- Fixed pin on which a small caster's plastic wheel turns; it also ties the fork's two legs together.
- Fork: two 1.2 mm steel legs, 15 mm apart inside, each with a 4.1 mm hole.
- Wheel: 4.2 mm bore, hub 14.6 mm wide. It must still turn freely once the pin is fastened.
- The pin goes in from one side and is fastened for good with a simple hand press.
- Load: 20 N at mid-span.
- Indoors, no service.
- 20,000 a year.

A pin with a head at one end and a permanent fastening at the other is a rivet, and cold heading forms it from wire with almost no waste. Soft C10C steel takes both the heading and the later setting; it is zinc plated in between.

The shank is 4 mm, for the holes as given. With 20 N in the middle of a 16.2 mm span it bends with 81 N mm, or 13 MPa, so strength is no concern.

The head is 7 mm across and 1.3 mm high. The grip is 17.4 mm, over both legs. The other end is hollow, 2.8 mm across, which leaves a wall of 0.6 mm to roll outward into a 6.4 mm collar. Rolling so thin a wall takes less force than upsetting a solid end, but still about 1 kN. The legs have only 0.4 mm to give before they pinch the hub, and less than 200 N bends a leg that far. The pin has no shoulder to hold them apart, so the hand press needs a fixed stop that ends its stroke with the collar 0.8 mm high, 18.2 mm from the underside of the head. Each wheel is then spun by hand to see that it turns freely.

The model, in build123d:

```python
"""Caster axle, drawn as set. It is supplied with its hollow end straight, about 2.9 mm longer than the grip."""

from build123d import *

fork_t = 1.2
fork_gap = 15
axle_d, axle_head_d, axle_head_h, axle_roll_d, axle_roll_h, axle_hollow_d, axle_hollow_l = 4, 7, 1.3, 6.4, 0.8, 2.8, 2


def outline(points, plane=Plane.XZ):
    """A closed polygon, whose corners (u, v, radius) are rounded."""
    with BuildSketch(plane) as sketch:
        with BuildLine():
            Polyline(*[p[:2] for p in points], close=True)
        make_face()
        for u, v, radius in (p for p in points if len(p) == 3):
            fillet(sketch.vertices().sort_by_distance((u, v, 0))[0], radius)
    return sketch.sketch


axle_grip = fork_gap + 2 * fork_t
axle_stem = [(0, -axle_head_h), (axle_head_d / 2, -axle_head_h, 0.9), (axle_head_d / 2, 0), (axle_d / 2, 0)]

top, floor = axle_grip + axle_roll_h, axle_grip - axle_hollow_l
with BuildPart() as axle:
    revolve(outline(axle_stem + [(axle_d / 2, axle_grip), (axle_roll_d / 2, axle_grip), (axle_roll_d / 2, top, 0.6), (axle_hollow_d / 2, top, 0.7), (axle_hollow_d / 2, floor), (0, floor)]), Axis.Z)

result = axle.part
```
